This is one end wall of the housing that stands between a robot's deck and its liquid tank, with the pump inside. The wall carries half the load on the tank's seat, 630 N.

Datum: the middle of the housing's foot. Below is an aluminium tray, above an upside-down one that is the tank's seat. Both are 462 wide, with outer bends of 7 mm radius; the height over both is 298. The wall stands against their end flanges and should stiffen the corners. The removable side covers begin 52 mm in from the wall's outer face. A plate that stops the tank from sliding joins the outer face, 300 wide, from 248 up. Two hose couplings with M18 x 1 barrels and 24 mm nuts pass through 65 above the foot, 20 and 70 to the left of the middle, seen from outside. Chemicals drip here. 120 a year.

I make it a shallow channel: a 466 mm wall with a 50 mm return at each side. The returns wrap round the corners of both trays, turn a floppy sheet into a post at each corner, and stop 2 mm short of the side covers.

In 2 mm sheet the section is about 1,120 mm², so 630 N gives 0.6 MPa. A flat panel this wide would buckle at about 4.7 MPa, so the thickness is enough.

The wall is 284 high and starts 7 mm above the foot. There the trays' bends end and their flanges become flat, so the sheets lie tight together for welding. 5052 aluminium folds and welds well, matches the trays and resists the drips; it is coated with the welded housing.

Two 18.5 mm holes take the couplings. They are 50 apart, so a spanner fits on each 24 mm nut. Everything is cut by laser before the two folds.

CAD program (CadQuery, mm):

```python
"""Far housing end. Origin in the wall's outer face, midway along it and level with the housing's foot; y points into the housing."""

import cadquery as cq

SHEET = 2
BEND_R = 2
TANK_W = 470
TANK_TOP = 675
TANK_H = 375
GROOVE_DEEP = 4
MAT = (400, 740, 2)
HOUSING_H = TANK_TOP - TANK_H - MAT[2]
HOUSING_W = TANK_W - 2 * GROOVE_DEEP
PAN_T = 3
PAN_R = 4
END_RETURN = 50
MANIFOLD_AT = (20, 155)
COUPLING_X = (MANIFOLD_AT[0], 70)
COUPLING_Z = 65
COUPLING_THREAD = (18, 1)


def housing_wall():
    foot = PAN_T + PAN_R
    height = HOUSING_H - 2 * foot
    inside = (
        cq.Workplane("XY", origin=(0, SHEET, foot))
        .box(HOUSING_W, END_RETURN - SHEET, height, centered=(True, False, False))
        .edges("|Z and <Y")
        .fillet(BEND_R)
    )
    return (
        cq.Workplane("XY", origin=(0, 0, foot))
        .box(HOUSING_W + 2 * SHEET, END_RETURN, height, centered=(True, False, False))
        .edges("|Z and <Y")
        .fillet(BEND_R + SHEET)
        .cut(inside)
    )


coupling_holes = (
    cq.Workplane("XZ")
    .pushPoints([(-x, COUPLING_Z) for x in COUPLING_X])
    .circle((COUPLING_THREAD[0] + 0.5) / 2)
    .extrude(-SHEET)
)

result = housing_wall().cut(coupling_holes)
```
